- Two of these, one on each side, let the stylus of a force-feedback arm tilt in its fork. Distances run outward from the middle of the wrist.
- Stylus: a milled nylon socket from 3.5 to 9.3 mm, 5.66 mm bore, with a flat 2.4 mm from the axis and corners rounded by 1.5 mm where flat and bore meet. The axle is bonded in, and must not turn in it.
- Fork: ball bearing 4 x 9 x 4 mm, from 10.6 to 14.6 mm; its inner ring is 5.6 mm across.
- Angle sensor on one side only, from 15 to 17.2 mm: 4.04 mm bore, with a flat 1.72 mm from the axis.
- A 0.8 mm lead passes along the axis into the stylus.
- Load: 60 N at the fingers, 58 mm from the wrist, twists the stylus in the fork; about 140 N on each bearing.
- 120 a year.

A 4 mm bearing seat with a bore through it needs metal, and 303 stainless turns cleanly and resists the hand's sweat better than plain steel. The lathe makes the whole piece but for two milled flats.

There are two diameters. The 5.6 mm hub fills the socket and ends at 10.6 mm in a shoulder that meets the bearing's inner ring and nothing else. The 4 mm journal is held to k6, for a press fit, and runs on to 17.3 mm through the sensor.

The bond keeps the axle from turning in the nylon. The hub's flat lies 0.2 mm short of the socket's: it sets the angle and backs the bond up, but alone it would leave some play. The journal's flat turns the sensor. Both sides use the same axle, although only one has a sensor.

A 1.8 mm bore passes the lead with room to spare. At the shoulder, 140 N acts 2 mm out on a section modulus of 6 mm³, which is 47 MPa.

CAD program (build123d, mm):

```python
"""Wrist axle."""

import functools
import math
from build123d import *

ADD = Mode.ADD
CUT = Mode.SUBTRACT
XY = Plane.XY


def sin(degrees):
    return math.sin(math.radians(degrees))


def cos(degrees):
    return math.cos(math.radians(degrees))


def tan(degrees):
    return math.tan(math.radians(degrees))


def polar(radius, angle):
    return radius * cos(angle), radius * sin(angle)


B684 = (4, 9, 4, 5.6)
RING_GRIP = 0.005
LINK_SPLIT = -19.5
PULLEY_R = 10
ROPE_STOP_D = 2.4
ROPE_STOP_DEPTH = 3
FORK_BEARING = 10.6
SMALL_HUB = 5.6
SMALL_FLAT = 2.2
WIRE_BORE = 1.8


def outline(points, plane=XY):
    """A polygon; a third number rounds that corner."""
    corners, edges = [], []
    for before, here, after in zip([points[-1], *points], points, [*points[1:], points[0]]):
        p, radius = Vector(*here[:2]), here[2] if len(here) > 2 else 0
        a, b = (Vector(*before[:2]) - p).normalized(), (Vector(*after[:2]) - p).normalized()
        half = a.get_angle(b) / 2
        reach = radius / tan(half)
        corners.append((p + a * reach, p + (a + b).normalized() * (radius / sin(half) - radius), p + b * reach) if radius else (p, None, p))
    for (start, middle, end), following in zip(corners, [*corners[1:], corners[0]]):
        if middle is not None:
            edges.append(Edge.make_three_point_arc(start, middle, end))
        if (end - following[0]).length > 1e-6:
            edges.append(Edge.make_line(end, following[0]))
    return plane.from_local_coords(Face(Wire(edges)))


def oblong(u0, u1, v0, v1, radius=0):
    return [(u0, v0, radius), (u1, v0, radius), (u1, v1, radius), (u0, v1, radius)]


def prism(points, plane, start, end, mode=ADD):
    """An outline extruded between two levels of its plane."""
    extrude(outline(points, plane.offset(start)), end - start, dir=plane.z_dir, mode=mode)


def block(x0, x1, y0, y1, z0, z1, radius=0, mode=ADD):
    prism(oblong(x0, x1, y0, y1, radius), XY, z0, z1, mode)


def bosses(places, plane, diameter, start, end, mode=ADD):
    """Round bosses between two levels of a plane."""
    with BuildSketch(plane.offset(start)) as circles:
        with Locations(*places):
            Circle(diameter / 2)
    extrude(circles.sketch, end - start, dir=plane.z_dir, mode=mode)


def holes(places, plane, diameter, start, end):
    bosses(places, plane, diameter, start, end, CUT)


def turned(profile, axis=Axis.Z, mode=ADD):
    """A profile of (radius, level) revolved about an axis."""
    along = Plane(axis.position, z_dir=axis.direction)
    revolve(outline(profile, Plane(axis.position, along.x_dir, -along.y_dir)), axis, mode=mode)


def stepped(steps, bore, chamfer=0.3):
    """The profile of a hollow shaft from (diameter, from, to), chamfered at both ends."""
    skin = [(d / 2, z) for d, *levels in steps for z in levels]
    (r0, z0), (r1, z1) = skin[0], skin[-1]
    return [(bore / 2, z0), (r0 - chamfer, z0), (r0, z0 + chamfer), *skin[1:-1], (r1, z1 - chamfer), (r1 - chamfer, z1), (bore / 2, z1)]


SMALL_SEAT = B684[0] + RING_GRIP


def socket_mouth(angle):
    """The mouth of a radial hole in a shaft, and the way into it; this axle has none."""
    return (*polar(PULLEY_R + 1, angle), LINK_SPLIT), (*polar(-1, angle), 0)


def shaft(profile, *flats, socket=None, drilled=None):
    """A turned shaft along z, with flats toward +x."""
    with BuildPart() as part:
        turned(profile)
        if drilled:
            turned(drilled, mode=CUT)
        for height, start, end in flats:
            block(height, 10, -10, 10, start, end, mode=CUT)
        if socket:
            mouth, inward = socket_mouth(socket)
            holes([(0, 0)], Plane(mouth, z_dir=inward), ROPE_STOP_D, 0, ROPE_STOP_DEPTH)
    return part.part


AXLE_START = 3.5
AXLE_END = 17.3
WRIST_AXLE = stepped([(SMALL_HUB, AXLE_START, FORK_BEARING), (SMALL_SEAT, FORK_BEARING, AXLE_END)], WIRE_BORE, 0.2)
POT_FLAT, FORK_POT = 1.7, FORK_BEARING + B684[2] + 0.4
AXLE_FLATS = [(SMALL_FLAT, AXLE_START, 9.6), (POT_FLAT, FORK_POT - 0.2, AXLE_END)]


@functools.cache
def make_wrist_axle():
    return shaft(WRIST_AXLE, *AXLE_FLATS)


result = make_wrist_axle()
```
